I need a post that holds the floor and roof plates of a small quadcopter exactly 25 mm apart. There are two at the nose and two at the tail, so 40,000 a year.

An M3 screw enters each end: 5 mm deep from below and up to 6.5 mm from above. At the nose, an upright plate stands 3.1 mm from the post's axis. At the tail, a soft sleeve 24 mm long with a 5.7 mm bore is pushed down over the post and must not slip or turn. The posts share the push of a battery that loads the roof with 45 N, and they take knocks in crashes. Someone has to hold the post by hand while its first screw is driven. Every gram counts, and the craft lands in wet grass.

A round post with a thread at each end is lathe work. Aluminium 6061-T6 is light and, clear anodised, stands wet grass.

The diameter is 6 mm, which leaves 0.1 mm to the upright plate at the nose and makes the sleeve 0.3 mm tight at the tail. Both ends keep this size for 4 mm as collars. Between them the post is waisted to 5 mm to save mass, which still leaves 1 mm of wall round the M3 thread.

The collars carry a shallow diamond knurl, 0.1 mm deep, that gives fingers a hold and the sleeve a grip. Each thread is 8.5 mm deep, 2 mm more than the longest screw needs, and the 2.5 mm core hole runs right through. Chamfers of 0.3 mm at both ends start the screws and the sleeve.

CAD program (FreeCAD, mm):

```python
"""Long standoff."""

import math

import FreeCAD as App
import Part
from FreeCAD import Vector

M3 = 3
M3_CORE = 2.5
LEAD_IN = 0.3
LONG_POST = 25
POST_D, WAIST_D = 6, 5
POST_COLLAR = 4  # knurled at each end
POST_KNURL_DEPTH, POST_KNURL_TEETH, POST_KNURL_ROWS = 0.1, 18, 4
POST_RAMP = 0.6
POST_THREAD = 8.5


def star(radii, teeth, z):
    """The corners of a ring of teeth, at the two radii in turn."""
    angles = [math.pi * k / teeth for k in range(2 * teeth)]
    return [Vector(radii[k % 2] * math.cos(a), radii[k % 2] * math.sin(a), z) for k, a in enumerate(angles)]


def diamond_knurl():
    """What the knurl presses out of a collar: rows of teeth with flat crests, each half a pitch on from the last."""
    radii, height = (POST_D / 2 - POST_KNURL_DEPTH, POST_D / 2 + POST_KNURL_DEPTH / 2), POST_COLLAR - 3 * LEAD_IN
    rows = []
    for row in range(POST_KNURL_ROWS + 1):
        corners = star(radii[::(-1) ** row], POST_KNURL_TEETH, row * height / POST_KNURL_ROWS)
        rows.append(Part.makePolygon(corners + corners[:1]))
    teeth = Part.makeLoft(rows, True, True)
    return Part.makeCylinder(POST_D, height).cut(teeth)


length = LONG_POST

end = [(M3_CORE / 2, POST_THREAD), (M3 / 2, POST_THREAD), (M3 / 2, LEAD_IN), (M3 / 2 + LEAD_IN, 0), (POST_D / 2 - LEAD_IN, 0),
       (POST_D / 2, LEAD_IN), (POST_D / 2, POST_COLLAR), (WAIST_D / 2, POST_COLLAR + POST_RAMP)]
outline = [Vector(r, 0, z) for r, z in end + [(r, length - z) for r, z in end[::-1]]]
profile = Part.Face(Part.makePolygon(outline + outline[:1]))
# the seam of the revolved faces runs between the crests of the knurl
profile.rotate(Vector(0, 0, 0), Vector(0, 0, 1), 90 / POST_KNURL_TEETH)
post = profile.revolve(Vector(0, 0, 0), Vector(0, 0, 1), 360)

knurl = diamond_knurl()
for z in (2 * LEAD_IN, length - POST_COLLAR + LEAD_IN):
    post = post.cut(knurl.translated(Vector(0, 0, z)))

result = post
Part.show(result)
```
